A round housing carries a robot's wrist on its forearm and encloses two belt drives. Lengths count from the forearm's front face. A plate covers that face to 15 mm and has a 207.94 mm spigot, 5 mm high, in front. At 177 mm the flange of a reducer, 206 mm across, sits against the housing with twelve M8 screws on a 191 mm circle; its body, 175.94 mm thick, reaches back inside. The forearm is 246 mm across and has twenty-one M10 threads on a 226 mm circle, every 15° except for a gap of 60° on one side. Bearing flanges on the plate move out to 103.5 mm from the axis. The belts' tension must be checked 69 mm ahead of the datum, on the side of the gap. Two countersunk M6 screws hold the plate to the housing from behind, on the 226 mm circle, 82.5° and 262.5° anticlockwise from the gap's middle as seen from the front. The holder of the wrist's zero gauge sits on the housing's front face, with two M6 screws on a 228 mm circle, 9° and 18° clockwise from the gap's middle. The joint bears 1,900 Nm of bending and 2,400 Nm of twist, in oil mist. A thousand are needed yearly.

All the faces and bores that matter are round and coaxial, so I turn the housing from thick 6061-T6 tube, 246 mm outside to continue the forearm. The bore is 208 mm, which fits the plate's spigot and just clears the bearing flanges at 103.5 mm. From 145 mm on it narrows to 176 mm, which centres the reducer and leaves metal for its M8 threads.

The M10 bolts run through the wall's whole length and clamp plate and housing in one stack. Their 11 mm holes leave 3.5 mm toward the bore, and are drilled from both ends because they are long. In bending each bolt takes only 4 × 1,900 / (21 × 0.226) = 1.6 kN. Scallops 18 mm wide and 20 mm deep sink the heads just outside the reducer's flange.

In the gap between the bolts I mill a flat with a 70 mm window for the belt gauge, and four M4 threads for its cover.

The part in FreeCAD (millimetres):

```python
"""Wrist input housing."""

import math
import FreeCAD as App
import Part
from FreeCAD import Vector

ARM_FRONT = 515
TUBE_R = 123
ACCESS_D = 80
ACCESS_RIM = 100
PLATE_T = 15
HOUSING_BORE = 208
HOUSING_FRONT = 692
WRIST_PCD = 226
A4_BODY_D = 176
A4_PCD = 191
SCALLOP_D, SCALLOP_L = 18, 20
WINDOW_X, WINDOW_D, WINDOW_FLAT = 584, 70, 111
PITCH = {3: 0.5, 4: 0.7, 5: 0.8, 6: 1, 8: 1.25, 10: 1.5, 12: 1.75, 16: 2, 20: 2.5, 24: 3}
CLEARANCE = {3: 3.4, 4: 4.5, 5: 5.5, 6: 6.6, 8: 9, 10: 11, 12: 13.5, 16: 17.5, 20: 22, 24: 25}


def tan(a):
    return math.tan(math.radians(a))


X, Y, Z = Vector(1, 0, 0), Vector(0, 1, 0), Vector(0, 0, 1)
HERE, FLIP = App.Placement(), App.Placement(Vector(), App.Rotation(X, 180))


def up(z):
    return App.Placement(Vector(0, 0, z), App.Rotation())


def spin(angle):
    return App.Placement(Vector(), App.Rotation(Z, angle))


def circle_of(place, pcd, angles, start=0):
    """Places on a pitch circle: so many, or at those angles."""
    angles = [start + 360 * k / angles for k in range(angles)] if isinstance(angles, int) else angles
    return [place * spin(a) * App.Placement(Vector(pcd / 2, 0, 0), App.Rotation()) for a in angles]


def shifted(places, z):
    return [p * up(z) for p in places]


def spun(points, place=HERE):
    """The outline (radius, z), revolved about z."""
    corners = [Vector(r, 0, z) for r, z in points]
    face = Part.Face(Part.makePolygon(corners + corners[:1]))
    return face.revolve(Vector(), Z, 360).transformed(place.toMatrix())


def disc(d, z0, z1, place=HERE):
    return Part.makeCylinder(d / 2, z1 - z0, Vector(0, 0, z0)).transformed(place.toMatrix())


def tapped(places, m, depth, drilled=None):
    """Threads to that depth at the places, each with its core hole and drill point below."""
    r = round(m - PITCH[m] + 0.01, 1) / 2
    end = drilled or depth + 3 * PITCH[m]
    points = [(0, 2), (m / 2, 2), (m / 2, -depth), (r, -depth), (r, -end), (0, -end - r / tan(59))]
    return [spun(points, p) for p in places]


def scallops(places, z0, z1, r=7):
    arc = Part.Arc(Vector(0, r, z0), Vector(-r, 0, z0), Vector(0, -r, z0)).toShape()
    sides = Part.makePolygon([Vector(0, -r, z0), Vector(24, -r, z0), Vector(24, r, z0), Vector(0, r, z0)])
    slot = Part.Face(Part.Wire([arc] + sides.Edges)).extrude(Vector(0, 0, z1 - z0))
    return [slot.transformed(p.toMatrix()) for p in places]


HOUSING_L = HOUSING_FRONT - ARM_FRONT
WRIST_BOLTS = circle_of(HERE, WRIST_PCD, range(30, 345, 15))  # none where the belts' window is
PLATE_SCREWS = circle_of(FLIP, WRIST_PCD, 2, 97.5)
A4_SCREWS = circle_of(HERE, A4_PCD, 12, 7.5)
WINDOW = App.Placement(Vector(WINDOW_FLAT, 0, WINDOW_X - ARM_FRONT), App.Rotation(Y, Z, X, "ZXY"))
ACCESS_SCREWS = circle_of(WINDOW, (ACCESS_D + ACCESS_RIM) / 2, 4, 45)
A4_GAUGE_AT = -18
GAUGE_HOLDER_SCREWS = circle_of(up(HOUSING_L) * spin(A4_GAUGE_AT), WRIST_PCD + 2, (0, 9))

outside = [
    (TUBE_R - 1, PLATE_T),
    (TUBE_R, PLATE_T + 1),
    (TUBE_R, HOUSING_L - 1),
    (TUBE_R - 1, HOUSING_L),
]
bore = [
    (HOUSING_BORE / 2 + 0.5, PLATE_T),
    (HOUSING_BORE / 2, PLATE_T + 0.5),
    (HOUSING_BORE / 2, HOUSING_L - 32),
    (A4_BODY_D / 2 + 0.5, HOUSING_L - 32),
    (A4_BODY_D / 2, HOUSING_L - 31.5),
    (A4_BODY_D / 2, HOUSING_L - 0.5),
    (A4_BODY_D / 2 + 0.5, HOUSING_L),
]

housing = spun(outside + bore[::-1])
housing = housing.cut([disc(CLEARANCE[10], PLATE_T, HOUSING_L, b) for b in WRIST_BOLTS])
housing = housing.cut([disc(ACCESS_RIM + 2, 0, 15, WINDOW), disc(WINDOW_D, -16, 1, WINDOW)])
housing = housing.cut(scallops(WRIST_BOLTS, HOUSING_L - SCALLOP_L, HOUSING_L, SCALLOP_D / 2))
housing = housing.cut(tapped(shifted(A4_SCREWS, HOUSING_L), 8, 20, drilled=34)
                      + tapped(shifted(PLATE_SCREWS, -PLATE_T) + GAUGE_HOLDER_SCREWS, 6, 15)
                      + tapped(ACCESS_SCREWS, 4, 9))

result = housing.removeSplitter()
Part.show(result)
```
